Please design the cylindrical wall of a cryopump's vacuum vessel, 400 a year. It stands upright between two stainless 304 parts, and every joint must be leak-tight at 1e-8 mbar.

Measure from its lower edge, which rests on a ledge in the inlet flange. There it stands in a socket 200.8 mm in diameter and 10 mm deep. At 281 mm the rim of the base plate rests on it, and a 195.2 mm spigot on that plate reaches 4 mm down inside. A 10 mm earth boss is attached outside at 189 mm.

A radiation shield at about 80 K, 186 mm outside, hangs within. The wall must stay at least 3 mm away from it.

The atmosphere presses from outside with 1 bar. If the pump lies on its side, the wall also sees up to 130 N m of bending. Two people lift the complete pump, so weight counts.

A plain cylinder of one thickness can be laser-cut flat, rolled and welded along a single seam, with no tooling. At 400 a year that suits. I use stainless 304, which welds to both neighbours and suits high vacuum.

The tube is 200 mm outside, 2 mm thick and 281 mm long. Between socket and spigot there is 2.8 mm of room, so this wall keeps 0.4 mm on each side for the shape errors of rolled sheet. Inside, 196 mm leaves 5 mm round the shield.

Strength is ample:

- hoop stress from the atmosphere: 0.1 x 100 / 2 = 5 MPa
- buckling: 0.92 x 200,000 x (2/99)^2.5 x 99/281 = 3.8 MPa, against 0.1 MPa applied
- bending: 130,000 / (π x 99² x 2) = 2 MPa

Another millimetre of wall would add 1.4 kg for nothing and would not fit between socket and spigot.

The model, in OpenSCAD:

```openscad
// Shell.

$fn = 256;

SHELL_D = 200;
WALL = 2;
SHELL_Z = 6;
BASE_TOP = 295;
BASE_RIM = 8;
SHELL_H = BASE_TOP - BASE_RIM - SHELL_Z;
eps = 0.01;

module ring(outer, inner, length) {
    difference() {
        cylinder(d = outer, h = length);
        translate([0, 0, -eps])
            cylinder(d = inner, h = length + 2 * eps);
    }
}

ring(SHELL_D, SHELL_D - 2 * WALL, SHELL_H);
```
